- Purpose: catch the metal vapour of an arc before it coats the ceramic wall of a vacuum switch.
- Datum: the top of a steel plate, 51 mm across, on which the shield stands. A cup wall of 55 mm bore surrounds it and must centre it.
- Fixed contact: 28 mm across, its face 30 mm up. The moving contact, also 28 across and 5 thick, parts from it by 5 mm, or 7 at most when new, on a 17.4 mm stem.
- A 35 mm flange on that stem is 57.7 mm up when closed.
- Ceramic: 50 mm bore, from 21 mm up.
- A getter strip, 8 mm wide and 0.5 thick, is fixed outside, 6 to 14 mm up.
- The shield is at the fixed contact's potential: keep 5.5 mm from everything that moves when open, under a 60 kV impulse.
- Vacuum; 820 °C once, during assembly.
- 20,000 a year.

Vapour should freeze on the wall at once, so the shield is oxygen-free copper, which spreads heat quickly and suits high vacuum. It is drawn from 0.8 mm sheet in stages, then its rim is curled.

The tube is 42 mm outside. That leaves 6.2 mm to the moving contact and 4 mm to the ceramic. It is 51 mm high, so it overlaps the arc gap by a wide margin and still ends below the moving flange.

A bare cut rim would concentrate the field. The rim therefore turns inward through 270 degrees at a 2 mm radius, until the cut edge faces the shield's own wall. The curl narrows the mouth to 34 mm, still 8.3 mm from the stem.

At the bottom a 2 mm radius leads out to a flange 54.2 mm across. The cup's wall centres it with 0.8 mm of play, and its inner part rests on the plate for brazing.

The model, in OpenSCAD:

```openscad
// Vapour shield. Stands on its flange, which the fixed cup's wall centres. The rim curls inward until its cut edge faces the wall, out of the field.

$fn = 96;

CUP_D = 57;
CUP_T = 1;
SHIELD_T = 0.8;
VAPOUR_SHIELD_D = 42;
VAPOUR_SHIELD_H = 51;
CURL_R = 2;
CURL = 270;
FOOT_R = 2;
FOOT_PLAY = 0.8;
FOOT_D = CUP_D - 2 * CUP_T - FOOT_PLAY;

// Points along an arc about c, from angle a to angle b
function arc(c, r, a, b) =
    let (n = ceil($fn * abs(b - a) / 360))
    [for (i = [0 : n]) let (t = a + (b - a) * i / n) c + r * [cos(t), sin(t)]];

// One face of the sheet: flange, foot, wall and rim
function face(inset) = concat(
    [[FOOT_D / 2, SHIELD_T - inset]],
    arc([VAPOUR_SHIELD_D / 2 + FOOT_R, SHIELD_T + FOOT_R], FOOT_R + inset, 270, 180),
    arc([VAPOUR_SHIELD_D / 2 - CURL_R, VAPOUR_SHIELD_H - CURL_R], CURL_R - inset, 0, CURL)
);

function reversed(points) = [for (i = [len(points) - 1 : -1 : 0]) points[i]];

module shield() {
    rotate_extrude()
        polygon(concat(face(0), reversed(face(SHIELD_T))));
}

shield();
```
